Two small gears in a robot's wrist stand too far apart to mesh, and your part joins them. Both have module 1 and 18 teeth, and their axes are 64 mm apart. Yours sits halfway, on the line between them.

It lives in a flat pocket, 50 mm across at that spot and 7 mm deep under a cover. From the pocket's floor, the other gears' teeth lie between 0.5 and 6.5 mm. A fixed 8 mm pin stands there with a 688 bearing on it (8 × 16 × 5 mm), from 1 to 6 mm.

The driving gear brings 1 N m at most, either way, at 3,750 rpm. The wrist is greased for life and never opened in service, so play and wear both matter. Yearly need: 200.

At 32 mm from each neighbour, the gear needs 2 × 32 − 18 = 46 teeth of module 1. Its tip diameter is 48 mm, which leaves 1 mm all round in the pocket. The teeth are 6 mm wide, level with the others, and stay 0.5 mm off the floor and the cover.

The tooth force is 1/0.009 = 110 N. Each tooth is bent one way by the driver and the other way by the driven gear, about 110/(6 × 0.4) = 46 N/mm² at the root. That is low, but wear has to last the wrist's life, so I use 16MnCr5, hobbed and case hardened. Each tooth is thinned by 0.06 mm for running play.

The two tooth forces add up on the bearing, to 220 N. It is pressed into a ground 15.99 mm seat against a lip 0.5 mm thick. Spur teeth give no end thrust, so the lip only sets the bearing's depth. The body stays solid.

The model, in FreeCAD:

```python
"""J6 idler. It turns about z; the pocket's floor lies at z = 45, and the cover at z = 52."""

import math
import FreeCAD as App
import Part
from FreeCAD import Vector


def polar(radius, angle, level=0):
    return Vector(radius * math.cos(math.radians(angle)), radius * math.sin(math.radians(angle)), level)


SNUG = 0.01  # under size (M7), on the seats of outer rings
SMALL_BEARING = (8, 16, 5)
SMALL_SEAT = SMALL_BEARING[1] - SNUG
EAR_FACE = 52
GEAR_FLOOR = 45
IDLER = dict(module=1, teeth=46, backlash=0.06, start=GEAR_FLOOR + 0.5, end=EAR_FACE - 0.5)
CHAMFER = 0.3
IDLER_BLANK = [
    (14, IDLER["start"]),
    (48, IDLER["start"]),
    (48, IDLER["end"]),
    (SMALL_SEAT + 2 * CHAMFER, IDLER["end"]),
    (SMALL_SEAT, IDLER["end"] - CHAMFER),
    (SMALL_SEAT, IDLER["start"] + 0.5),
    (14, IDLER["start"] + 0.5),
]


def turn(profile):
    """A solid turned about z from the corners (diameter, level) of its profile."""
    points = [Vector(d / 2, 0, level) for d, level in profile]
    half = Part.Face(Part.makePolygon(points + points[:1]))
    return half.revolve(Vector(0, 0, 0), Vector(0, 0, 1), 360)


def gear_teeth(blank, module, teeth, backlash, start, end):
    """Involute teeth, 20 deg, on the blank; the first tooth stands on +x."""
    pitch, angle = module * teeth / 2, math.radians(20)
    base, root, tip = pitch * math.cos(angle), pitch - 1.25 * module, pitch + module

    def half(r):
        roll = math.acos(min(base / r, 1))
        return math.degrees((math.pi * module / 2 - backlash) / pitch / 2 + math.tan(angle) - angle - math.tan(roll) + roll)

    step = 360 / teeth
    radii = [root, (2 * root + tip) / 3, tip + 0.02]
    level = start - 0.01
    one = [polar(r, half(r), level) for r in radii]
    other = [polar(r, step - half(r), level) for r in radii]
    outside = polar(tip + module, step / 2, level)
    outline = Part.Wire([
        Part.Arc(one[0], one[1], one[2]).toShape(),
        Part.LineSegment(one[2], outside).toShape(),
        Part.LineSegment(outside, other[2]).toShape(),
        Part.Arc(other[2], other[1], other[0]).toShape(),
        Part.LineSegment(other[0], one[0]).toShape(),
    ])
    gap = Part.Face(outline).extrude(Vector(0, 0, end - start + 0.02))
    # the two upright edges at the root
    corners = [e for e in gap.Edges
               if e.BoundBox.ZLength > 1 and math.hypot(e.CenterOfMass.x, e.CenterOfMass.y) < root + 0.01]
    gap = gap.makeFillet(0.35 * module, corners)
    gaps = [gap.rotated(Vector(0, 0, 0), Vector(0, 0, 1), step * k) for k in range(teeth)]
    return blank.cut(gaps).removeSplitter()


gear = gear_teeth(turn(IDLER_BLANK), **IDLER)

result = gear
Part.show(result)
```
